- Joins a drone's leg to its skid; four per aircraft, 240 a year.
- Skid: aluminium tube, 14 mm outside, passing straight through.
- Leg: the same tube, square to the skid, both axes in one plane. It ends 10.4 mm from the skid's axis. A 3 mm cross hole, parallel to the skid, goes through it 22 mm from that axis.
- Ground: 16 mm below the skid's axis, on the side away from the leg.
- Hard landing: 265 N up at a foot 74 mm along the skid from the leg. At worst the joint takes all of that moment, 20 N m, in the plane of leg and skid.
- Wet grass, stones, sun.
- Must be light and must not come loose from vibration.

The moment in the plane of the two tubes shapes this part. Two sleeves alone would be weakest where the leg's sleeve meets the skid's, so a 6 mm web lies in that plane, 32 mm deep at the root and tapering out along the leg.

I sinter it from PA12: blind bore, web and sleeves come in one piece, without a tool. Walls are about 3.3 mm. The bores are 14.3 mm, which leaves a gap for epoxy, and a 3 mm spring pin locks the leg as well.

At the root, 20 N m gives about 17 MPa. The pin's hole cuts through the web, and there the nylon alone would see some 32 MPa, against a strength near 45. The glued leg inside shares that load, but this stays the section to test.

The skid's sleeve is 21 mm across and clears the ground by 5.5 mm.

The model, in build123d:

```python
"""Skid tee. The skid lies along z, and the leg points to +x, away from the ground; their axes cross at the origin."""

import math
from build123d import *

ARM_Z = 422
LEAD_IN = 0.6
SKID_Z = 16
LEG_SPLAY = 19
BRACE_Z = 278
TEE_BORE = 14.3
TEE_RUN = 34
TEE_STOP = 10
SKID_TEE_D, SKID_BRANCH, SKID_WEB, SKID_PIN_AT = 21, 40, 6, 22  # a thick wall and a web strengthen the skid's nylon tee
SPRING_PIN_D = 3
PLATE_T = 3
SOCKET_H = 30
LOWER_Z = ARM_Z - SOCKET_H / 2 - PLATE_T
LEG_SEAT = 19
BRACE_AT, SKID_AT = ((LOWER_Z - z) / math.cos(math.radians(LEG_SPLAY)) for z in (BRACE_Z, SKID_Z))
LEG_L = round(SKID_AT - LEG_SEAT - TEE_STOP)
UP = (Align.CENTER, Align.CENTER, Align.MIN)
CUT = Mode.SUBTRACT
TO_X = Rot(0, 90, 0)
TO_FLOOR = Rot(180, 0, 0)


def rounded(points, radius=0, plane=Plane.XY):
    with BuildSketch(plane) as outline:
        Polygon(*points, align=None)
        if radius:
            fillet(outline.vertices(), radius)
    return outline.sketch


def bore(places, d, depth):
    """Holes that run from each place along its z."""
    with Locations(*places):
        Cylinder(d / 2, depth, align=UP, mode=CUT)


def boss(places, d, height):
    with Locations(*places):
        Cylinder(d / 2, height, align=UP)


def lead_in(places, d):
    """A chamfer at the mouth of each hole of that diameter."""
    with Locations(*places):
        Cone(d / 2 + LEAD_IN, d / 2 - LEAD_IN, 2 * LEAD_IN, align=UP, mode=CUT)


def tee(d, branch, length, stop, stiffener, pin):
    """A sleeve along z with a blind branch, and a hole for the leg's pin."""
    with BuildPart() as fitting:
        Cylinder(d / 2, TEE_RUN)
        chamfer(fitting.edges().filter_by(GeomType.CIRCLE), 0.5)
        boss([branch], d - 0.2, length)
        add(stiffener)
        bore([branch * Pos(0, 0, stop)], TEE_BORE, length)
        bore([Pos(0, 0, -TEE_RUN / 2)], TEE_BORE, TEE_RUN)
        lead_in([end * Pos(0, 0, -reach - LEAD_IN / 3) for end, reach in ((Pos(), TEE_RUN / 2), (TO_FLOOR, TEE_RUN / 2), (branch * TO_FLOOR, length))], TEE_BORE)
        bore([pin * Pos(0, 0, -TEE_RUN / 2)], SPRING_PIN_D, TEE_RUN)
    return fitting.part


root, tip = TEE_RUN / 2 - 1, SKID_TEE_D / 2 - 0.8
with BuildPart() as web:
    extrude(rounded([(0, -root), (TEE_STOP, -root), (SKID_BRANCH, -tip), (SKID_BRANCH, tip), (TEE_STOP, root), (0, root)], plane=Plane.XZ), SKID_WEB / 2, both=True)

result = tee(SKID_TEE_D, TO_X, SKID_BRANCH, SKID_AT - LEG_SEAT - LEG_L, web.part, Pos(SKID_PIN_AT, 0, 0))
```
